Above the robot's propeller sits an open duct, and children put fingers in openings. Design what stops them: the 8.6 mm probe (IEC 61032 probe 18) must not pass, while about 6.7 m³/h of water must get through with little loss.

The datum is a ledge inside the duct. Its inner edge is 50.0 mm across, and the seat's wall above it is 51.6 mm across, opening slightly upward. A small rib on that wall at the rear, 2.4 mm wide and 0.7 mm proud, is there to stop rotation. The outlet nozzle comes down to 6.2 mm above the ledge and will hold your part in place. The propeller's screw ends 16 mm below the ledge. The owner lifts the part out now and then to clear a jam. 40,000 a year.

Hexagons leave the most open area for a given web, so the guard is a honeycomb. Its cells measure 7 mm across flats and about 8.2 mm across corners, and the 8.6 mm probe passes neither. At a pitch of 8.4 mm the webs are 1.4 mm thick, and each full cell is open over (7 / 8.4)² = 69 per cent of its area.

A solid rim, 51.2 mm across at its foot, drops into the seat with 0.2 mm of clearance a side and rests on the ledge by 0.6 mm all round. It tapers by 2 degrees, so it lifts out easily. The height of 6 mm leaves 0.2 mm under the nozzle, which keeps the guard down without a screw. A notch 2.9 mm wide takes the duct's rib.

It is moulded in ASA in a plain two-plate tool. The cells widen upward by 0.6 degrees a side, so they release from their cores.

The model, in CadQuery:

```python
"""Guard. A honeycomb that keeps a child's finger (8.6 mm, IEC 61032 probe 18) from the propeller; it lies in the duct, under the nozzle."""

import math
import cadquery as cq

DUCT_R = 25
GUARD_CELL, GUARD_PITCH = 7, 8.4
GUARD_H = 6


def slope(degrees):
    return math.tan(math.radians(degrees))


def post(d, length, draft):
    """A round post, d across at its foot, that narrows upwards."""
    return cq.Workplane(obj=cq.Solid.makeCone(d / 2, d / 2 - length * slope(draft), length))


def pad(at, w, h, length, draft):
    """A rib or pocket, w x h at its foot, that narrows upwards."""
    less = length * slope(draft)
    return (
        cq.Workplane("XY", origin=(*at, 0))
        .rect(w, h)
        .workplane(offset=length)
        .rect(w - 2 * less, h - 2 * less)
        .loft(ruled=True)
    )


centres = [(GUARD_PITCH * i * math.sqrt(3) / 2, GUARD_PITCH * (j + i / 2)) for i in range(-3, 4) for j in range(-3, 4)]
flats_to_corners = 1 / math.cos(math.pi / 6)
cell = (
    cq.Workplane("XY")
    .polygon(6, GUARD_CELL * flats_to_corners)
    .workplane(offset=GUARD_H)
    .polygon(6, (GUARD_CELL + 2 * GUARD_H * slope(0.6)) * flats_to_corners)
    .loft(ruled=True)
    .val()
)
cells = (
    cq.Workplane("XY")
    .pushPoints([(x, y) for x, y in centres if math.hypot(x, y) < DUCT_R + 0.5 and y > -DUCT_R])
    .eachpoint(lambda loc: cell.moved(loc))
    .combine()
    .intersect(post(2 * DUCT_R - 2.4, GUARD_H, -1.5))
)
guard = (
    post(2 * DUCT_R + 1.2, GUARD_H, 2)
    .cut(cells)
    .cut(pad((0, -DUCT_R - 1), 2.9, 2.4, GUARD_H, draft=-1))
)

result = guard
```
